Under a small square cover in a robot's deck hatch sits a socket for accessories. Design the piece that holds it sunk below the deck.

Datum: centre of the cover, on the hatch's underside. The hatch is 3.04 thick with an opening 81 square. M4 countersunk screws come through it at (±61, ±29.5). The cover is 80 square, as thick as the hatch, and must lie flush; its M4 screws are at (±33, ±33). It is opened often, from above only.

The socket has an M20 thread, a collar 26 across and a nut 24 across flats behind. It stands 14 above its seat, and its cap and the user's fingers need another 10 under the closed cover. Plugging in pushes with about 50 N. Dry indoor air. Live 44 V circuit boards lie below, and nothing may fall onto them. We need 60 a year.

The piece has to carry two sheets at one level and a socket lower down. A top-hat section does that with four bends: 2.28 mm mild steel, laser-cut and zinc plated.

The feet span 140 mm and lie against the hatch's underside. They reach in under the opening, so hatch and cover rest on the same faces and come out flush. All eight M4 threads are clinch nuts in 5.4 mm holes in these feet, because nobody can hold a nut from below.

The well is 44 mm wide inside, which clears the 26 mm collar. It is 30 mm deep outside, so the socket's seat lies 27.7 mm under the hatch and leaves 13.7 mm above the socket. A 20.5 mm hole takes its thread. At 84 mm long, the hat laps the opening by 1.5 mm at each end.

A plain hat is open at both ends, 44 mm wide and 27.7 mm high, so a dropped cover screw could slide out onto the live boards. Two more bends therefore give the floor a lip at each end, turned up towards the hatch against the ends of the walls, 39 mm wide and 26 mm high above the socket's seat. That leaves gaps of 2.5 mm at the sides and 1.7 mm under the hatch, too narrow for an M4 screw. Notches in the floor's corners make room for these bends; at 3 mm long, they don't let the screw through either.

The part in CadQuery (millimetres):

```python
"""Connector well, drawn upside down: z = 0 is the hatch's underside, and +z points down into the robot."""

import cadquery as cq

COVER_SCREWS = [(x, y) for x in (-33, 33) for y in (-33, 33)]
WELL_SCREWS = [(x, y) for x in (-61, 61) for y in (-29.5, 29.5)]
WELL_W, WELL_SPAN, WELL_DEPTH, WELL_L, WELL_HOLE = 44, 140, 30, 84, 20.5
BRACKET_T, BRACKET_R = 2.28, 2.28
CLINCH_HOLE = 5.4
LIP_W, LIP_H = 39, 26  # they keep a dropped cover screw in the well; the height is above the socket's seat
NOTCH_L, NOTCH_H = 3, 4.6  # at the floor's corners, where the lips' bends meet those of the walls


def hat(inside, span, height, length):
    """A top-hat bracket along y: feet on z = 0, crown up to height."""
    end, x, t = span / 2, inside / 2, BRACKET_T
    right = [(x, height - t), (x, 0), (end, 0), (end, t), (x + t, t), (x + t, height)]
    left = [(-px, pz) for px, pz in reversed(right)]
    return (
        cq.Workplane("XZ", origin=(0, length / 2, 0))
        .polyline(right + left)
        .close()
        .extrude(length)
        # insides of the bends
        .edges("|Y")
        .filter(lambda e: abs(e.Center().x) < end - 0.1 and t / 2 < e.Center().z < height - t / 2)
        .fillet(BRACKET_R)
        # outsides of the bends
        .edges("|Y")
        .filter(lambda e: abs(e.Center().x) < end - 0.1 and not 0.1 < e.Center().z < height - 0.1)
        .fillet(BRACKET_R + t)
        # corners of the feet
        .edges("|Z")
        .filter(lambda e: abs(e.Center().x) > end - 0.1)
        .fillet(4)
    )


notches = (
    cq.Workplane("XY", origin=(0, 0, WELL_DEPTH))
    .pushPoints([(0, -WELL_L / 2), (0, WELL_L / 2)])
    .box(2 * WELL_W, 2 * NOTCH_L, 2 * NOTCH_H)
)

floor, top = WELL_DEPTH - BRACKET_T, WELL_DEPTH - BRACKET_T - LIP_H
between_lips = (
    cq.Workplane("XY", origin=(0, 0, top))
    .box(LIP_W, WELL_L, LIP_H, centered=(True, True, False))
    .edges("|X")
    .edges(">Z")
    .fillet(BRACKET_R)
)
lips = (
    cq.Workplane("XY", origin=(0, 0, top))
    .box(LIP_W, WELL_L + 2 * BRACKET_T, LIP_H + BRACKET_T, centered=(True, True, False))
    .edges("|X")
    .edges(">Z")
    .fillet(BRACKET_R + BRACKET_T)
    .cut(between_lips)
)

clinch_holes = (
    cq.Workplane("XY")
    .pushPoints(COVER_SCREWS + WELL_SCREWS)
    .circle(CLINCH_HOLE / 2)
    .extrude(BRACKET_T)
)
well_hole = cq.Workplane("XY", origin=(0, 0, floor)).circle(WELL_HOLE / 2).extrude(BRACKET_T)

well = (
    hat(WELL_W, WELL_SPAN, WELL_DEPTH, WELL_L)
    .cut(notches)
    .union(lips)
    .cut(clinch_holes)
    .cut(well_hole)
)

result = well
```
